Needed: the door-side anchor for a sliding stay that stops a glazed cabinet door at 110°.

- The datum is the stay's vertical pivot axis. The door's inner frame, of 2 mm steel, has its flat face 20 mm from this axis.
- The stay is a 2 mm strip that lies on top of the part. It turns on a brass shoulder screw with a 7 x 2.5 mm shoulder and an M5 thread 7 mm long.
- At full opening, 50 N on the handle pulls the stay with 340 N, at 30° to the door's plane and away from the door frame.
- With the door shut, the part enters a port in the cabinet front. The port reaches 55 mm to one side of the axis and 17 mm to the other, from 10 mm below the stay's seat to 8 mm above it. Behind the port, at the part's height, the edge of a fixed steel bracket runs parallel to the shut door, 13 mm from the axis.
- Indoor air; 30 a year.

The stay pulls mostly sideways on an arm 20 mm long, so the root is what matters. I cut the lug from 6 mm S235 plate, 20 mm wide, and weld its end to the door's steel frame. The sideways share is 340 x cos 30° = 294 N. On 20 mm it gives 5.9 N m, and over 6 x 20²/6 = 400 mm³ that is 15 MPa. The outward share, 340 x sin 30° = 170 N, acts at the middle of the stay's thickness, 4 mm above the lug's own. It adds 170/120 = 1.4 MPa of tension and 680/120 = 5.7 MPa of bending, so the root bears 22 MPa, against a yield point of 235 MPa.

The 6 mm thickness also gives the M5 screw 7.5 turns, so no nut is needed below. The thread is tapped in a jig.

Beyond the axis the lug ends after 8 mm, with both corners rounded to R8. It clears the near side of the port by 7 mm and its lower edge by 4 mm, and ends 5 mm short of the bracket. It is powder coated after welding.

CAD program (OpenSCAD, mm):

```openscad
// Stay lug.

$fn = 96;

DEPTH = 900;
FRONT = -DEPTH / 2;
DOOR_T = 20;
DOOR_POST_H = 12;
GLAZING_T = 2;
STAY_PIVOT = [211, -436];
STAY_W = 16;
STAY_LUG_T = 6;
STAY_LUG_W = 20;
STAY_LUG_L = STAY_PIVOT[1] - (FRONT - DOOR_T + DOOR_POST_H + GLAZING_T);
eps = 0.01;

function pair(pitch, middle = 0) = [middle - pitch / 2, middle + pitch / 2];

module holes(d, places) {
    for (p = places)
        translate([p[0], p[1], -eps])
            cylinder(d = d, h = STAY_LUG_T + 2 * eps);
}

module outline() {
    hull() {
        translate([-STAY_LUG_W / 2, -STAY_LUG_L])
            square([STAY_LUG_W, STAY_LUG_L]);
        for (x = pair(STAY_LUG_W - STAY_W))
            translate([x, 0])
                circle(d = STAY_W);
    }
}

module lug() {
    difference() {
        linear_extrude(STAY_LUG_T)
            outline();
        holes(5, [[0, 0]]);
    }
}

lug();
```
